- Lower body of a window robot; carries everything else. 60,000 a year, damp air.
- Datum: glass z = 0, origin midway between two cleaning discs, x lengthwise, mm. Drives repeat after a half turn about z.
- Disc axis x = 74: bearing 8 x 16 x 5 from z = 20.5; disc's top z = 19, but in its open throat, 66 across, vanes z = 16 and hub z = 18; cloth ring's top z = 20.5. Foam seal 68 x 80 x 4 round the axis, glued on at z = 21.7.
- Gear pin 3 x 26 at (88.5, -20.6) from z = 20.5.
- Worm along x at y = -41.3, z = 39.5; its bearing 10 x 4 from x = 101.5.
- Motor bracket: z = 32, screws (75, -54.3), (82.8, -54.3); motor 27.7 x 37.8 on the worm's axis, x = 30.2 to 68.
- Undersides: suction duct's cover z = 37, gear covers z = 39.5.
- Shell: 275 x 137, joint z = 30.5; screws from below at (±113, ±44) to z = 52, and (29, 60), (24.5, -60), (-26, ±60) to z = 36.
- Battery 21 x 53 x 30 at x = 120.5, z = 26; its strap z = 33, screws (119.5, ±32.5).
- Edge sensors, 8 mm, from below at (0, ±53.5); their pods on z = 22, screws (15, ±47.5), (-16.5, ±55.5).
- Rope 6 round upright pin 6 x 14, x = -123, from z = 23.3; its cap, underside z = 32, screws (-129, ±13), holds the pin's upper end.
- Loads: suction 97 N, 2.4 N m reversing per disc, rope 400 N.

So many seats have to agree with each other that I put them all in one ABS moulding. The lower halves of both gear cases, the duct's walls, the battery's cradle and the bosses rise from a 2 mm floor, formed by one core. Disc bearing, gear pin and worm bearing therefore keep their distances without adjustment.

Each disc bearing drops into a 16.1 mm seat whose six small ribs, 15.76 mm across their tips, crush as it is pressed in; a plain press bore would need a tighter tolerance. The gear pin stands 5.6 mm deep in its boss, which is blind, so the case stays closed below.

The shell's screws go up hollow towers that leave 2 mm under each head, so short screws reach both heights. The duct's walls taper from 1.8 mm at the floor to 1.5 mm at the rim, and the duct opens through the floor round each disc axis.

The rope runs in a channel 7 mm wide at the top. Its walls lean by 4°, because the two mould halves slide shut on each other at its mouth.

The model, in CadQuery:

```python
"""Base."""

import math
import cadquery as cq

DRAFT, SHUT_OFF = 0.7, 4  # the second where the halves of a mould slide shut on each other
CORNER_R, ROOT_R = 0.8, 0.5  # inside radii of the mouldings: between walls, and at the roots of ribs and bosses
HALF_L, PLAN = 137.5, [(260, 6), (33, 67), (140, 84)]  # the seam from the nose on: radius, heading at its end; one more arc reaches the waist
SEAM, BELLY, FLOOR, BELLY_R, BASE_LEAN = 30.5, 22, 24, 6.5, 2
WALL = 2.5
LEAN = 3.5
LIP, LIP_H, LIP_PLAY = 1.1, 2, 0.25  # stepped joint at the seam
WAIST_TOWERS = [(29, 60, 36), (24.5, -60, 36), (-26, 60, 36), (-26, -60, 36)]  # x, y, top
END_TOWERS = [(x, y, 52) for x in (-113, 113) for y in (-44, 44)]
TOWER_D, TOWER_BORE, TOWER_FLOOR = 8.8, 6.2, 2
BELLY_PAD = (62, 66, 0.5)
BOSS_D = 5.8
PILOT = 2.3
WIDE_CLEAR = 3.5
SMALL_BOSS_D = 4.5
SMALL_PILOT = 1.7
ROPE_X, ROPE_Z, ROPE_PIN, ROPE_WAY, ROPE_THROAT, ROPE_TOP = -123, 23.3, (6, 14), 7, (-134, 7), 32
ROPE_SCREWS = [(-129, y) for y in (-13, 13)]
DISC_X = 74
SEAL_R = (34, 40)
SEAL_Z = 21.7
MODULE = 0.6
WORM_D = 5
WHEEL_TEETH = 60
PINION_TEETH = 12
GEAR_TEETH = 72
HELIX = math.degrees(math.asin(MODULE / WORM_D))
LEAD = math.pi * MODULE / math.cos(math.radians(HELIX))
WHEEL_R, CENTRES, LAY_ANGLE = LEAD * WHEEL_TEETH / (2 * math.pi), MODULE * (PINION_TEETH + GEAR_TEETH) / 2, -55
LAY_X, LAY_Y = DISC_X + CENTRES * math.cos(math.radians(LAY_ANGLE)), CENTRES * math.sin(math.radians(LAY_ANGLE))
WORM_Y, WORM_Z = LAY_Y - WHEEL_R - WORM_D / 2, 39.5
WORM_THREAD = (-4.5, 13)
WORM_END = 18.6
WORM_BEARING = (3, 10, 4)
WORM_WAY = 7.6
WHEEL_WEB = 2.6
LAYSHAFT = (3, 26)
LAYSHAFT_Z = 20.5
PINION_L = 12
PINION_Z = WORM_Z - WHEEL_WEB / 2 - PINION_L
BEARING_Z = 20.5
BEARING = (8, 16, 5)
SEAT_PLAY = 0.1
BEARING_CRUSH = 0.24
MOTOR_X = LAY_X - 20.5
MOTOR_D = 27.7
MOTOR_L = 37.8
BRACKET_Z = 32
FOOT_X = (8.2, 17.8)
FOOT_HOLES = (7, 14.8)
GEAR_ROOM = 23
WHEEL_ROOM = 19.4
TROUGH = (-14.4, 4.2)
CASE_WALL = 1.8
PEG_D = 2.4
CASE_SCREWS, CASE_PEGS = [(93.5, 23), (105.5, 0), (56.5, -23.8), (98.5, -52.7)], [(101, 9), (91.5, -51)]  # the first peg stands in a hole, the second in a slot
DUCT_R, DUCT_HOLLOW, DUCT_SIDE, DUCT_STEP, DUCT_WALL, DUCT_TOP = 32, 22.6, 17.5, (10, 10), 1.8, 35  # it steps in beside each motor: where, and the bends' radius
AIR_R, COLLAR_R, COLLAR_Z = 30.3, (30.6, 32), 17
COVER_Z, COVER_T, GASKET_W, GASKET_T, GASKET_PLAY, GASKET_LIP = 37, 2, 3, 3, 0.1, 1.2
GASKET_OUT = (DUCT_WALL - GASKET_W) / 2  # the gasket lies centred on the duct's wall, which squeezes it by a third
COVER_EDGE = GASKET_OUT - GASKET_PLAY - GASKET_LIP
HALF_COVER_SCREWS, HALF_HOOD_SCREWS, COVER_PEG = [(76, 37.5), (48, -23)], [(31, 37.5), (38.5, -23)], (52, 36.5)
POD_Y = 53.5
POD_SCREWS = [(15, 47.5), (-16.5, 55.5)]
SENSOR_HOLE, PLUG_WAY = 8.4, 5  # each sensor's hole in the base is squared off over this width, under the flange, so that the lead's JST PH plug passes
BATTERY_X, BATTERY_Z, BATTERY = 120.5, 26, (21, 53, 30)
STRAP_X = 119.5
STRAP_FOOT = 33
STRAP_SCREW_Y = 32.5
SIDES = (0, 180)  # both drives are alike, turned about the centre


def tan(degrees):
    return math.tan(math.radians(degrees))


def polar(radius, angle, x=0):
    return x + radius * math.cos(math.radians(angle)), radius * math.sin(math.radians(angle))


def both(points):
    return [(s * x, s * y) for s in (1, -1) for x, y in points]


def around(shapes, angles):
    return [s.rotate((0, 0, 0), (0, 0, 1), a) for a in angles for s in (shapes if isinstance(shapes, list) else [shapes])]


def gathered(tools):
    """One workplane that holds all these solids."""
    return cq.Workplane("XY").newObject([solid for tool in tools for solid in tool.solids().vals()])


def spaced(count, first=0):
    return [first + k * 360 / count for k in range(count)]


def rod(x, y, d, z0, z1):
    return cq.Workplane("XY", origin=(x, y, z0)).circle(d / 2).extrude(z1 - z0)


def block(x0, x1, y0, y1, z0, z1):
    return cq.Workplane("XY", origin=(x0, y0, z0)).box(x1 - x0, y1 - y0, z1 - z0, centered=False)


def post(x, y, d, root, tip):
    """A drafted round boss or core pin, d across at its tip."""
    height = abs(tip - root)
    return cq.Workplane(obj=cq.Solid.makeCone(d / 2 + height * tan(DRAFT), d / 2, height, cq.Vector(x, y, root), cq.Vector(0, 0, tip - root)))


def pilot(x, y, d, mouth, floor):
    """The cored hole for a thread-forming screw."""
    return post(x, y, d + 0.1 - abs(floor - mouth) * tan(DRAFT), mouth, floor)


def drafted(plan, root, tip, lean=DRAFT):
    """The outline, drawn at z = 0, raised or sunk from root to tip with draft."""
    return cq.Workplane("XY").placeSketch(plan).extrude(tip - root, taper=lean).translate((0, 0, root))


def rib(x0, x1, y0, y1, root, tip):
    middle = ((x0 + x1) / 2, (y0 + y1) / 2)
    return cq.Workplane("XY").center(*middle).rect(x1 - x0, y1 - y0).extrude(tip - root, taper=DRAFT).translate((0, 0, root))


def turned(points, x=0):
    """An (r, z) outline revolved about the upright through x."""
    return cq.Workplane("XZ").polyline(points).close().revolve(360, (0, 0, 0), (0, 1, 0)).translate((x, 0, 0))


def plate(plan, z0, z1):
    return cq.Workplane("XY").placeSketch(plan).extrude(z1 - z0).translate((0, 0, z0))


def well(plan, mouth, floor, lean=DRAFT):
    """The drafted room inside a wall, rounded where the wall stands on its floor."""
    return drafted(plan, mouth, floor, lean).faces("<Z").edges().fillet(CORNER_R)


def arc(centre, radius, a0, a1):
    return cq.Edge.makeThreePointArc(*(cq.Vector(centre) + cq.Vector(polar(radius, a)) for a in (a0, (a0 + a1) / 2, a1)))


def outline(inset, z):
    """The plan: twelve tangent arcs, alike in each quarter."""
    quarter, point, heading = [], cq.Vector(HALF_L, 0, z), 0
    for radius, end in PLAN + [(None, 90)]:
        radius = radius or point.x / math.cos(math.radians(heading))
        centre = point - cq.Vector(polar(radius, heading))
        quarter.append((centre, radius - inset, heading, end))
        point, heading = centre + cq.Vector(polar(radius, end)), end
    (nose, *corner, waist), mirrored = quarter, [(cq.Vector(-c.x, c.y, z), r, 180 - a1, 180 - a0) for c, r, a0, a1 in quarter]
    half = [(*nose[:2], -nose[3], nose[3]), *corner, (*waist[:3], 180 - waist[2]), *mirrored[-2:0:-1]]
    return cq.Wire.assembleEdges(around([arc(*a) for a in half], SIDES))


def band(inset, z0, z1, lean):
    """The plan between two heights, inset at the seam and leaning in as it rises."""
    return cq.Workplane(obj=cq.Solid.makeLoft([outline(inset + (z - SEAM) * tan(lean), z) for z in (z0, z1)], True))


def duct(inset=0):
    """The duct in plan: from both throats, round the waist side of the gear cases, to the fan."""
    (x, bend), end, middle = DUCT_STEP, (DUCT_R - DUCT_HOLLOW) / 2, (DUCT_R + DUCT_HOLLOW) / 2
    step, low = math.degrees(math.acos(1 - (DUCT_R - DUCT_SIDE) / 2 / bend)), math.degrees(math.asin((DUCT_SIDE - end) / middle))
    half = [((x, bend - DUCT_R), bend - inset, -90, step - 90), ((x + polar(2 * bend, step)[1], -bend - DUCT_SIDE), bend + inset, step + 90, 90),
            (polar(middle, 180 + low, DISC_X), end - inset, -90, low), ((DISC_X, 0), DUCT_HOLLOW + inset, 180 + low, 90), ((DISC_X, middle), end - inset, -90, 90)]
    arcs = around([arc(*a) for a in half], SIDES)
    gaps = [(a.endPoint(), b.startPoint()) for a, b in zip(arcs, arcs[1:] + arcs)]
    return cq.Sketch().face(cq.Wire.assembleEdges(arcs + [cq.Edge.makeLine(p, q) for p, q in gaps if (p - q).Length > 1]))


def gear_case(more=0):
    """The room round one drive's gears in plan, or with more the wall round it."""
    x0, x1, y = LAY_X + TROUGH[0] - more, LAY_X + WORM_THREAD[1] - 1.6 + more, WORM_Y - TROUGH[1] - more
    return (
        cq.Sketch()
        .push([(DISC_X, 0)]).circle(GEAR_ROOM + more).reset()
        .push([(LAY_X, LAY_Y)]).circle(WHEEL_ROOM + more).reset()
        .push([((x0 + x1) / 2, (y + LAY_Y) / 2)]).rect(x1 - x0, LAY_Y - y).reset()
        .clean()
    )


def bearing_box(more, root, tip):
    """The pocket for the worm's ball bearing, whose shoulders take the thrust both ways; with more, the wall round it."""
    x, y = LAY_X + WORM_THREAD[1], WORM_BEARING[1] / 2 + more
    return rib(x - more - 0.07, x + WORM_BEARING[2] + more + 0.07, WORM_Y - y, WORM_Y + y, root, tip)


def along_worm(d, x0, x1):
    return cq.Workplane("YZ", origin=(x0, WORM_Y, WORM_Z)).circle(d / 2).extrude(x1 - x0)


def worm_way():
    return along_worm(WORM_WAY, MOTOR_X, LAY_X + WORM_END + 1)


def rope_channel(more=0):
    """The rope's way in plan: in at the flared mouth, round the pin and out again."""
    r, (x, y) = ROPE_PIN[0] / 2 + ROPE_WAY, ROPE_THROAT
    tangent = math.degrees(math.atan2(y, x - ROPE_X) - math.acos(r / math.hypot(x - ROPE_X, y)))
    half = [polar(r, tangent, ROPE_X), (x, y), (x - 5, y + 3.5)]
    points = [cq.Vector(u, v) for u, v in half + [(u, -v) for u, v in half[::-1]]]
    edges = [cq.Edge.makeThreePointArc(points[-1], cq.Vector(ROPE_X + r, 0), points[0])]
    edges += [cq.Edge.makeLine(a, b) for a, b in zip(points, points[1:])]
    face = cq.Face.makeFromWires(cq.Wire.assembleEdges(edges))
    wire = face.fillet2D(4, [v for v in face.Vertices() if abs(v.X - x) < 0.01]).outerWire()
    return cq.Sketch().face(wire.offset2D(more)[0] if more else wire)


def rope_way():
    """The room in that channel; its walls lean, since the mould shuts off along them at the mouth."""
    return well(rope_channel(), SEAM + LIP_H, FLOOR, SHUT_OFF)


def tray(inset, floor):
    """The room in the base, so far inside its skin."""
    return band(inset, floor, SEAM + 3, -BASE_LEAN).faces("<Z").edges().fillet(BELLY_R - floor + BELLY)


def pin_seat(x, y, d, mouth, floor):
    """A plain seat with a lead-in."""
    lead_in = math.copysign(0.3, floor - mouth)
    return turned([(0, mouth), (d / 2 + 0.3, mouth), (d / 2, mouth + lead_in), (d / 2, floor), (0, floor)]).translate((x, y, 0))


def ribbed_seat(d, crush, mouth, floor):
    """The room for a bearing on the disc's axis, with a lead-in, less its crush ribs."""
    way, r = math.copysign(1, floor - mouth), (d + SEAT_PLAY) / 2
    room = turned([(0, mouth), (r + 0.4, mouth), (r, mouth + way * 0.4), (r, floor), (0, floor)])
    bead = turned([(0, mouth + way * 0.5), (0.3, mouth + way * 0.5), (0.6, mouth + way * 1.3), (0.6, floor), (0, floor)], (d - crush) / 2 + 0.6)
    return room.cut(gathered(around(bead, spaced(6, 30)))).translate((DISC_X, 0, 0))


def boss(x, y, d, tip):
    """A drafted boss on the base's floor, d across at its tip and rounded at its root."""
    r = d / 2 + (tip - FLOOR) * tan(DRAFT)
    foot = r + ROOT_R * tan(45 - DRAFT / 2)  # where the rounding runs out on the floor
    start, middle = [(u, FLOOR + ROOT_R + v) for u, v in (polar(ROOT_R, a, foot) for a in (180 + DRAFT, 225 + DRAFT / 2))]
    return (
        cq.Workplane("XZ")
        .moveTo(0, tip)
        .lineTo(d / 2, tip)
        .lineTo(*start)
        .threePointArc(middle, (foot, FLOOR))
        .lineTo(r + ROOT_R, FLOOR)
        .lineTo(r + ROOT_R, FLOOR - 0.2)
        .lineTo(0, FLOOR - 0.2)
        .close()
        .revolve(360, (0, 0, 0), (0, 1, 0))
        .translate((x, y, 0))
    )


def peg(x, y, shoulder):
    """A post with a pointed pin that locates a cover."""
    tip, r = shoulder + COVER_T, PEG_D / 2
    return [boss(x, y, PEG_D + 1.2, shoulder), turned([(0, shoulder), (r, shoulder), (r, tip), (r - 0.5, tip + 0.8), (0, tip + 0.8)]).translate((x, y, 0))]


FOOT_SCREWS = [(MOTOR_X + along, WORM_Y - sum(FOOT_X) / 2) for along in FOOT_HOLES]
STRAP_SCREWS = [(STRAP_X, s * STRAP_SCREW_Y) for s in (-1, 1)]
ALL_POD_SCREWS = [(x, s * y) for s in (1, -1) for x, y in POD_SCREWS]
COVER_SCREWS = both(HALF_COVER_SCREWS)
HOOD_SCREWS = both(HALF_HOOD_SCREWS)

root, bearing_top = FLOOR - 0.5, BEARING_Z + BEARING[2]

# the lower half of a gear case, and the saddle under its motor
case = drafted(gear_case(CASE_WALL), root, WORM_Z).union(bearing_box(CASE_WALL, root, WORM_Z))
case = case.cut(gathered([well(gear_case(), WORM_Z, FLOOR), bearing_box(0, WORM_Z, root), worm_way()]))
case = case.cut(plate(duct(COVER_EDGE - 0.5), COVER_Z - GASKET_T - 0.7, WORM_Z))
x = LAY_X + WORM_THREAD[1]
case = case.union(rib(x - 0.5, x + WORM_BEARING[2] + 0.5, WORM_Y - 0.9, WORM_Y + 0.9, root, WORM_Z - WORM_BEARING[1] / 2))
x = MOTOR_X - MOTOR_L + 9
case = case.union(rib(x - 0.75, x + 0.75, WORM_Y - 9, WORM_Y + 9, root, SEAM).cut(along_worm(MOTOR_D + 0.1, x - 1, x + 1)))

walls = drafted(duct(), root, DUCT_TOP).union(gathered(around(case, SIDES)))
walls = walls.cut(well(duct(DUCT_WALL - 0.15), DUCT_TOP, FLOOR))

# for the battery and the rope
cradle = gathered([rib(BATTERY_X - BATTERY[0] / 2 - 2, BATTERY_X + BATTERY[0] / 2 + 2, y - 0.7, y + 0.7, root + 0.4, BATTERY_Z + 3.5) for y in (-12, 12)])
room = block(BATTERY_X - BATTERY[0] / 2 - 0.2, BATTERY_X + BATTERY[0] / 2 + 0.2, -20, 20, BATTERY_Z, SEAM)
cradle = drafted(rope_channel(2), root, ROPE_TOP).union(gathered([r.cut(room) for r in cradle.all()]))
cradle = cradle.intersect(tray(WALL - 0.7, root - 0.1))

window = plate(duct(DUCT_WALL + 0.1), 0, FLOOR + CORNER_R).intersect(rod(DISC_X, 0, 2 * AIR_R, 0, SEAM))

base = band(0, BELLY, SEAM, -BASE_LEAN).faces("<Z").edges().fillet(BELLY_R)
base = base.union(band(LIP + LIP_PLAY, SEAM - 1, SEAM + LIP_H - 0.2, LEAN)).cut(tray(WALL, FLOOR))
collar = turned([(COLLAR_R[0] - 0.1, BELLY), (COLLAR_R[0], COLLAR_Z), (COLLAR_R[1], COLLAR_Z), (COLLAR_R[1] + 0.1, BELLY)], DISC_X)
base = base.union(gathered([walls] + around([collar, post(DISC_X, 0, 20, BELLY, BEARING_Z - 1.5), post(LAY_X, LAY_Y, 7.5, BELLY, LAYSHAFT_Z - 1.5)], SIDES)))
floor = max((f for f in base.faces("|Z").vals() if abs(f.Center().z - FLOOR) < 0.01), key=lambda f: f.Area())
base = base.newObject([e for w in floor.innerWires() for e in w.Edges()]).fillet(CORNER_R)
# the roots of the collars and posts under the belly
base = base.edges(cq.selectors.BoxSelector((-100, -30, BELLY - 0.01), (100, 30, BELLY + 0.01))).fillet(ROOT_R)
base = base.union(cq.Workplane("XY", origin=(0, 0, BELLY - BELLY_PAD[2])).box(*BELLY_PAD, centered=(True, True, False)).edges("|Z").fillet(2))

land = turned([(SEAL_R[0] - 0.5, BELLY), (SEAL_R[0] - 0.5, SEAL_Z), (SEAL_R[1] + 0.5, SEAL_Z), (SEAL_R[1] + 0.5, BELLY)], DISC_X)
bosses = around([land, boss(DISC_X, 0, 20, bearing_top + 0.5), boss(LAY_X, LAY_Y, 7.5, PINION_Z - 0.1)]
                + [part for x, y in CASE_PEGS for part in peg(x, y, WORM_Z)] + peg(*COVER_PEG, COVER_Z), SIDES)
screwed = [(both(CASE_SCREWS), WORM_Z), (COVER_SCREWS + HOOD_SCREWS, COVER_Z), (both(FOOT_SCREWS), BRACKET_Z), (STRAP_SCREWS, STRAP_FOOT), (ROPE_SCREWS, ROPE_TOP)]
bosses += [boss(x, y, BOSS_D, z) for places, z in screwed for x, y in places]
bosses += [boss(x, y, TOWER_D, z) for x, y, z in WAIST_TOWERS + END_TOWERS]
bosses += [boss(x, y, SMALL_BOSS_D, FLOOR + 4) for x, y in ALL_POD_SCREWS]
base = base.union(gathered(bosses + [cradle])).cut(rope_way())
base = base.union(turned([(0, FLOOR), (ROPE_PIN[0] / 2 + 3.5, FLOOR), (ROPE_PIN[0] / 2 + 1.4, FLOOR + 1.6), (0, FLOOR + 1.6)], ROPE_X))

seat = [rod(DISC_X, 0, 13.4, COLLAR_Z, BEARING_Z), ribbed_seat(BEARING[1], BEARING_CRUSH, bearing_top + 0.5, BEARING_Z)]  # takes a 688-2RS ball bearing, which closes the gear case against the vacuum
holes = around(seat + [window, pin_seat(LAY_X, LAY_Y, LAYSHAFT[0] - 0.04, PINION_Z - 0.1, LAYSHAFT_Z)], SIDES)
holes += [pin_seat(ROPE_X, 0, ROPE_PIN[0] + 0.1, FLOOR + 1.6, ROPE_Z - 0.1)]
holes += [post(x, y, TOWER_BORE, BELLY - 1, z - TOWER_FLOOR) for x, y, z in WAIST_TOWERS + END_TOWERS]
holes += [rod(x, y, WIDE_CLEAR, z - TOWER_FLOOR, z) for x, y, z in WAIST_TOWERS + END_TOWERS]
holes += [pilot(x, y, PILOT, z, FLOOR - 0.6) for places, z in screwed for x, y in places]
holes += [rod(x, y, SMALL_PILOT, BELLY, FLOOR + 4) for x, y in ALL_POD_SCREWS]
holes += around([rod(0, POD_Y, SENSOR_HOLE, BELLY, FLOOR), block(-SENSOR_HOLE / 2, SENSOR_HOLE / 2, POD_Y - PLUG_WAY / 2, POD_Y + PLUG_WAY / 2, BELLY, FLOOR)], SIDES)
base = base.cut(gathered(holes))

result = base
```
